One of two upright side members in the chassis of a 9.6 t boom machine. x runs forward from the slewing axis, z up from the ground.

- A deck lies on its top edge: level at z = 760 from x = -850 to 1,085, then falling to z = 650 at x = -1,440.
- The rear axle, a 250 mm square tube with 32 mm corner radii, passes through at (-1,220, 465).
- Against the inner face stand a floor plate (z 332 to 357, x -1,060 to 1,085), cross walls at x = ±380 to 405, and a tail wall at x = -1,425 to -1,400. A front plate closes the end at x = 1,085.
- The slewing ring on the deck brings 60 kN and 50 kN m to the pair. The axles at x = ±1,220 carry them.
- Ground clearance at least 300 mm.
- Outdoor use; 80 a year.

The member is a deep beam between the axles. The pair sees 60 x 2.44 / 4 + 50 / 2 = 62 kN m, so 31 kN m each. A plate 25 mm thick and 440 deep has a section modulus of 807 cm³, which gives 38 MPa. Strength doesn't set the thickness; I want a stiff seat under the slewing ring.

S355 plate, laser-cut, needs no tooling and welds readily to everything it meets. The top edge follows the deck. The lower edge lies at z = 320, so the floor plate meets a flat face and gets a fillet weld.

The axle's window is the measured tube plus 1 mm a side, with corners to the tube's own radius: 252 mm square with 32 mm corners for a tube of exactly 250 mm, as the model has it. A window of 250.3 mm, with 0.15 mm a side, is too tight: a hot-finished tube may measure 1% over, 252.5 mm, and is then 2.2 mm too big to go in. So the tube is measured before the plates are cut, and its width and corner radius are set in the program as REAR_AXLE and AXLE_CORNER. The tube then slides through and is welded all round. A strip of 19 mm, or 17.75 mm with a tube 1% over, closes the window below, where bending is almost nil because the axle itself is the support. The outline also has a 110 mm hole at (600, 560) and a cropped lower tail corner.

The part in CadQuery (millimetres):

```python
"""Frame side, drawn flat: x runs forward from the slewing axis, y is the height above the ground, and z runs through the thickness."""

import cadquery as cq

WHEEL_X = 1220
WHEEL_Z = 465
FRAME_WALL = 25
FRAME_LOW = 320
FRAME_TAIL = -1440
DECK = 760
DECK_REAR = -850
TAIL_TOP = 650
FRONT_X = 1085
REAR_AXLE = 250  # the tube's width and corner radius: set both as measured before the plates are cut
AXLE_CORNER = 32
AXLE_GAP = 1  # on each side of the tube

REAR_SLOPE = (FRAME_TAIL, TAIL_TOP), (DECK_REAR, DECK)

opening = REAR_AXLE + 2 * AXLE_GAP
axle = (
    cq.Workplane("XY")
    .center(-WHEEL_X, WHEEL_Z)
    .rect(opening, opening)
    .extrude(FRAME_WALL)
    .edges("|Z")
    .fillet(AXLE_CORNER)
)

result = (
    cq.Workplane("XY")
    .polyline([
        (FRAME_TAIL, 390),
        (FRAME_TAIL + 60, FRAME_LOW),
        (FRONT_X, FRAME_LOW),
        (FRONT_X, DECK),
        REAR_SLOPE[1],
        REAR_SLOPE[0],
    ])
    .close()
    .moveTo(600, 560)
    .circle(110 / 2)
    .extrude(FRAME_WALL)
    .cut(axle)
)
```
